- Lets a metal bearing cap be screwed down hard through a plastic guard without crushing the guard. Datum: the cap's front face.
- Guard sheet: clear acrylic, 3 mm thick, lying on the cap, with a 7.2 mm hole.
- Screw: M4 button head, 7.6 mm across, tightened to about 2,500 N.
- Soft seal round each hole: O-ring of 7 mm bore and 1.5 mm cord, on the sheet's outer face. It should be squeezed to about 1.15 mm and is all that may press on the sheet.
- Spray from the saw's blade; some vibration.
- 200 a year: four in each machine.

The screw's force has to reach the cap through metal, so the bush is a stiff tube that is longer than the sheet is thick. Its body is 3 + 1.15 = 4.15 mm long: sheet plus squeezed O-ring. The length and the sheet's real thickness set the squeeze, however hard the screw is tightened. Cast acrylic sold as 3 mm can be several tenths off: at 2.65 mm the O-ring has 1.5 mm of room and lies loose, and at 3.4 mm it is crushed to half its cord. So measure the sheet first: 2.9 to 3.1 mm leaves 1.25 to 1.05 mm, a squeeze of 17 to 30%. For any other sheet, turn the body to the measured thickness plus 1.15 mm.

The body is 7 mm across, which fits the O-ring's bore and leaves the sheet 0.1 mm free all round. A flange of 11 x 1 mm covers the O-ring's 10 mm outside.

With a 4.5 mm bore, the smallest section is the chamfered foot, 6.4 mm across: 16.3 mm², so 2,500 N gives about 154 MPa. Stainless 303 carries that and does not rust in the spray. It is a simple piece to turn from bar.

The part in CadQuery (millimetres):

```python
"""Guard bush. The cap's screw tightens on it, metal to metal; only an O-ring under its flange presses on the acrylic."""

import cadquery as cq

CLEAR = {3: 3.4, 4: 4.5, 5: 5.5, 6: 6.6, 8: 9}
SEAL_DEEP = 1.15
SEAL_BORE = {5: 6, 6: 7, 8: 10}  # O-ring bores by screw size; the M6 one fits round this bush, though its screw is M4
GUARD_SHEET = 3
BUSH_D, BUSH_L, BUSH_FLANGE = SEAL_BORE[6], GUARD_SHEET + SEAL_DEEP, (11, 1)

flange, thick = BUSH_FLANGE
bush = (
    cq.Workplane("XY")
    .circle(BUSH_D / 2)
    .extrude(BUSH_L)
    .faces("<Z")
    .edges()
    .chamfer(0.3)
    .faces(">Z")
    .workplane()
    .circle(flange / 2)
    .extrude(thick)
    .faces(">Z")
    .edges()
    .chamfer(0.3)
    .faces(">Z")
    .workplane()
    .hole(CLEAR[4])
)

result = bush
```
